Please design the window in front of a depth camera in a cleaning robot's face. The customer wants it grey, with a round dark "lens" in the middle: a separate acrylic disc, 10 mm in diameter, cut to whatever thickness you choose.

Datum: the centre of the window's seat, a flat ledge in the front cover. The recess is 77.2 by 23.2 mm with fully round ends, and the opening behind it is 70 by 16 mm. The seat lies 4.5 mm under the cover's skin at the centre. The skin is curved with a radius of 430 mm, so the recess is shallower at its ends, and the window mustn't stick out there. The camera looks through at the centre and at 24 mm to each side. It gets wiped with detergent. 1,500 a year.

With a flat seat the window can be flat too, so it is laser-cut from grey-tinted acrylic sheet. That needs no mould, and the camera looks through an even thickness.

The pane is 76 by 22 mm with round ends. It drops into the recess with 0.6 mm all round and overlaps the opening by 3 mm, enough for a closed band of sealing tape.

The thickness comes from the curve. At the pane's ends, 38 mm from the centre, the skin has fallen back by 38²/(2 × 430) = 1.7 mm, which leaves 2.8 mm above the seat. A 2 mm pane on 0.1 mm of tape stays 0.7 mm below the skin.

A 10.1 mm hole in the middle takes the dark disc with 0.05 mm all round. Both are acrylic, so solvent cement joins them watertight, and with equal thickness they lie flush. The laser leaves stress in the cut edges, and solvent would craze them there. So pane and disc are annealed before they are joined: two hours at 80 °C, then slow cooling.

The part in build123d (millimetres):

```python
"""Lens window. The origin is the centre of its back, 0.1 mm above the seat on the tape; +z points out of the cover."""

import math
from build123d import *

PANE = (76, 22)
PANE_T = 2
LENS_D = 10
CUT = Mode.SUBTRACT
STAND = (Align.CENTER, Align.CENTER, Align.MIN)


def tan(angle):
    return math.tan(math.radians(angle))


def oblong(plane, length, width, spots=((0, 0),), turn=0):
    with BuildSketch(plane) as sketch:
        with Locations(*spots):
            SlotOverall(length, width, rotation=turn) if length > width else Circle(width / 2)
    return sketch.sketch


def rounds(plane, d, depth, spots=((0, 0),), draft=0, mode=Mode.ADD):
    """Cylinders that stand on the plane; with draft they narrow on their way."""
    way = plane.z_dir * math.copysign(1, depth)
    with Locations(*[Plane(plane.from_local_coords(spot), plane.x_dir, way) for spot in spots]):
        if draft:
            Cone(d / 2, d / 2 - abs(depth) * tan(draft), abs(depth), align=STAND, mode=mode)
        else:
            Cylinder(d / 2, abs(depth), align=STAND, mode=mode)


def holes(plane, d, depth, spots=((0, 0),), draft=0):
    rounds(plane, d, depth, spots, draft, CUT)


def flat_pane(length, width):
    with BuildPart() as pane:
        extrude(oblong(Plane.XY, length, width), amount=PANE_T)
    return pane.part


with BuildPart() as pane:
    add(flat_pane(*PANE))
    holes(Plane.XY, LENS_D + 0.1, PANE_T)

result = pane.part
```
